- Two of these go on each laboratory stirrer, 8,000 a year in all. Each lets a user tighten a clamp screw on the probe stand with bare fingers.
- The screw is a steel M4 x 12 with a hexagon head 7 mm across flats and 2.8 mm thick. The part must turn it both ways and never come off it.
- Measured from the screw's tip, the underside of its head is at 12 mm. With the clamp tight, the clamp body's flat face is at 8.1 to 8.2 mm. The part must not touch that face, or the screw would stop pressing on its rod.
- Tightening takes 450 N mm; loosening takes about one turn.
- Hands may be wet, and the stand is wiped with 70% ethanol.

A bare screw head, 8.1 mm across its corners, would ask 450 / 8.1 = 56 N from each finger. This knob is 22.6 mm across its ribs, which brings that down to 450 / 22.6 = 20 N. Twelve ribs keep wet fingers from slipping.

I mould it in glass-filled nylon straight over the screw's head. The hexagon then carries the torque without a press fit or glue. Nylon bears the ethanol, and the glass keeps it stiff round the corners. There is 3 mm of nylon under the head and 2.2 mm over it, so the screw can't pull out either way. The 3 mm also leaves 0.8 to 0.9 mm between knob and clamp body when the screw is tight.

A ring-shaped hollow, 5.5 mm deep, opens towards the clamp. It leaves a rim about 2 mm thick where a solid knob would sink as it cooled. Rim and ribs narrow towards the outer face, so the knob leaves the mould without slides.

The model, in FreeCAD:

```python
"""Thumb knob. z = 0 is its face towards the clamp, 9 mm from the screw's tip; z points away from the clamp."""

import FreeCAD as App
import Part
from FreeCAD import Vector
import math

THUMB_D, THUMB_FACE, THUMB_H, THUMB_RIBS, THUMB_SCREW, THUMB_SUNK = 22, 19, 8, 12, 12, 3


def turned(*points):
    """A solid of revolution from (r, z) corners; a third number rounds that corner."""
    corners = [Vector(p[0], 0, p[1]) for p in points]
    edges = []
    start = corners[0]
    for i in range(1, len(points)):
        corner = corners[i]
        if len(points[i]) == 3:
            radius = points[i][2]
            back = (corners[i - 1] - corner).normalize()
            ahead = (corners[(i + 1) % len(corners)] - corner).normalize()
            half = back.getAngle(ahead) / 2
            inward = (back + ahead).normalize()
            length = radius / math.tan(half)
            first = corner + back * length
            middle = corner + inward * (radius / math.sin(half) - radius)
            last = corner + ahead * length
            edges.append(Part.LineSegment(start, first).toShape())
            edges.append(Part.Arc(first, middle, last).toShape())
            start = last
        else:
            edges.append(Part.LineSegment(start, corner).toShape())
            start = corner
    edges.append(Part.LineSegment(start, corners[0]).toShape())
    return Part.Face(Part.Wire(edges)).revolve(Vector(0, 0, 0), Vector(0, 0, 1), 360)


def hexagon(flats, height):
    radius = flats / 2 / math.cos(math.pi / 6)
    points = [Vector(radius * math.cos(i * math.pi / 3), radius * math.sin(i * math.pi / 3), 0) for i in range(6)]
    return Part.Face(Part.makePolygon(points + points[:1])).extrude(Vector(0, 0, height))


def make_thumb_screw():
    shank = Part.makeCylinder(2, THUMB_SCREW, Vector(0, 0, -THUMB_SCREW))
    return hexagon(7, 2.8).fuse(shank)


r, face = THUMB_D / 2, THUMB_FACE / 2
part = turned((0, 0), (5.8, 0), (6, THUMB_H - 2.5), (face - 1.5, THUMB_H - 2.5), (r - 2, 0), (r, 0), (r - 0.1, 2), (face, THUMB_H - 0.5, 0.6),
              (face - 4, THUMB_H), (0, THUMB_H))
rib = turned((0, 0), (1, 0), (0.9, 5, 0.8), (0, 5)).translated(Vector(r - 0.7, 0, 0))
ribs = [rib.rotated(Vector(0, 0, 0), Vector(0, 0, 1), i * 360 / THUMB_RIBS) for i in range(THUMB_RIBS)]
part = part.multiFuse(ribs).removeSplitter()
part = part.cut(make_thumb_screw().translated(Vector(0, 0, THUMB_SUNK)))

result = part
Part.show(result)
```
